A drive plate pulls the closed end of a PTFE bellows back and forth. Two of these parts, placed round the bellows' neck, hold its rim to the plate. 600 a year.

Measured from the plate's face toward the bellows:
- Rim: 124 mm across, from 0 to 5 mm. Both ends of the bellows are this wide, so nothing closed can be slid over them.
- Neck: 94 mm across, from 5 to 11.9 mm, where the first thin fold begins. The fold must not be touched.
- Six M4 countersunk screws come through the plate, evenly spaced on a 110 mm circle. They reach to 10 mm. Steel spacers in the rim, 7 mm across and 5 mm long, keep them from crushing it.
- Pull on the rim: 230 N from the bellows' stiffness and 177 N from suction, 26 million times a year.
- The barrel round it has a 127 mm bore.
- Dry air; acid if the bellows cracks.

A whole ring cannot pass the bellows' wide ends, so the clamp is two halves that close round the neck. They are laser-cut from 4.76 mm stainless 304 sheet.

Each half is 124 mm outside, as wide as the rim, and 97 mm inside, 1.5 mm clear of the neck. The cut ends stop 0.2 mm short of the centre line, which leaves a 0.4 mm gap between the halves.

The three holes in each half are threaded M4. Behind the clamp only 2.1 mm is left to the first fold, too little for nuts. The sheet gives almost seven turns of thread, and the screws end 0.24 mm past it.

The holes are at 30°, 90° and 150° from the joint, so each free end overhangs its screw by about 29 mm. With 407 N spread round the ring, that end carries 1.18 N/mm x 29² / 2 = 496 N mm. At the screw the 4 mm hole leaves 9.5 mm of the 13.5 mm width, a section modulus of 36 mm³, so this is about 14 MPa.

The part in build123d (millimetres):

```python
"""Clamp half.

z = 0 is the face toward the folds, 9.76 mm from the drive plate's face; z runs toward the plate.
"""

from build123d import *

BELLOWS_D = 124
RING_BORE = 97
CLAMP_T = 4.76
CLAMP_PCD = 110
SPLIT = 0.4
CLAMP_SCREWS = [tuple(p.position)[:2] for p in PolarLocations(CLAMP_PCD / 2, 6, 30)]
UP = (Align.CENTER, Align.CENTER, Align.MIN)
CUT = Mode.SUBTRACT


def disc(d, z0, z1, mode=Mode.ADD):
    with Locations((0, 0, z0)):
        Cylinder(d / 2, z1 - z0, align=UP, mode=mode)


def bore(d, z0, z1):
    disc(d, z0, z1, CUT)


def half_ring(d, thickness):
    """One of two halves that close round a neck of the bellows."""
    disc(d, 0, thickness)
    bore(RING_BORE, 0, thickness)
    split(bisect_by=Plane.ZX.offset(SPLIT / 2))


with BuildPart() as half:
    half_ring(BELLOWS_D, CLAMP_T)
    with Locations(*CLAMP_SCREWS[:3]):
        bore(4, 0, CLAMP_T)

result = half.part
```
